- Absorbs the blow when a robot's base axis overruns. One works in each direction; 240 a year.
- It lies in a curved groove round the axis: radii 57.5 and 69 mm, with a half-round end centred 62° from the groove's middle.
- A steel shoe fills the groove's middle, 15° to each side, and has radial end faces. The buffer takes up the stretch from shoe to groove end.
- Above the groove's floor: the inner wall is 9 mm high and open beyond that; the outer wall goes on up; a turning part passes at 19 mm, out to a radius of 60 mm, and a seal lies outside it at 23 mm. A steel tooth under the turning part pushes the shoe; it sweeps radii 46 to 56 mm, from 9.5 mm up.
- One blow brings 57 J and has to end within 16° of shoe travel. About 7 kN is acceptable at the end.
- Dry, indoors, some grease. Changed after a hit.

57 J within 16° at the groove's mean radius of 63.25 mm means 17.7 mm of travel and 3.2 kN on average. A steel spring for that doesn't fit a groove 11.5 mm wide; a solid block of polyurethane, 60 Shore D, does.

The block fills the groove's width and runs from the shoe's face to the round end, about 58 mm along the middle. The travel squeezes it by just under a third. Rubber keeps its volume, so it needs somewhere to go: the block is 16 mm high, which leaves 3 mm under the turning part, and its upper 7 mm can bulge inward over the low wall. During the blow the tooth is on the shoe's other side, out of the bulge's way. When the axis later turns to its other end, the tooth passes only 1.5 mm inside the block, so a hit one is changed before that.

It is milled from 20 mm plate, since a mould isn't worth it for 240 plain pieces. The outline is the same from top and bottom, so one piece turned over serves the other direction.

CAD program (OpenSCAD, mm):

```openscad
/*
J1 stop buffer.

Z is the groove's axis, and the groove's middle lies toward -X. z = 0 is at half the buffer's height, 8 above the groove's floor.
*/

$fn = 96;

GROOVE = [57.5, 69];
GROOVE_END = 62;
SHOE_HALF = 15;
BUFFER_H = 16;

ARC_STEP = 1;  // degrees per facet of the long arcs

function polar(r, degrees) = r * [cos(degrees), sin(degrees)];

function arc(r, a0, a1) =
    let (n = ceil((a1 - a0) / ARC_STEP))
    [for (i = [0 : n]) polar(r, a0 + (a1 - a0) * i / n)];

module sector(r0, r1, a0, a1) {
    inner = arc(r0, a0, a1);
    outer = arc(r1, a0, a1);
    polygon(concat(outer, [for (i = [len(inner) - 1 : -1 : 0]) inner[i]]));
}

module stop_groove() {
    sector(GROOVE[0], GROOVE[1], 180 - GROOVE_END, 180 + GROOVE_END);
    for (way = [1, -1])
        rotate(180 + way * GROOVE_END)
            translate([(GROOVE[0] + GROOVE[1]) / 2, 0])
                circle(r = (GROOVE[1] - GROOVE[0]) / 2);
}

module buffer_outline() {
    intersection() {
        stop_groove();
        sector(GROOVE[0] - 1, GROOVE[1] + 1, 90, 180 - SHOE_HALF);
    }
}

linear_extrude(height = BUFFER_H, center = true)
    buffer_outline();
```
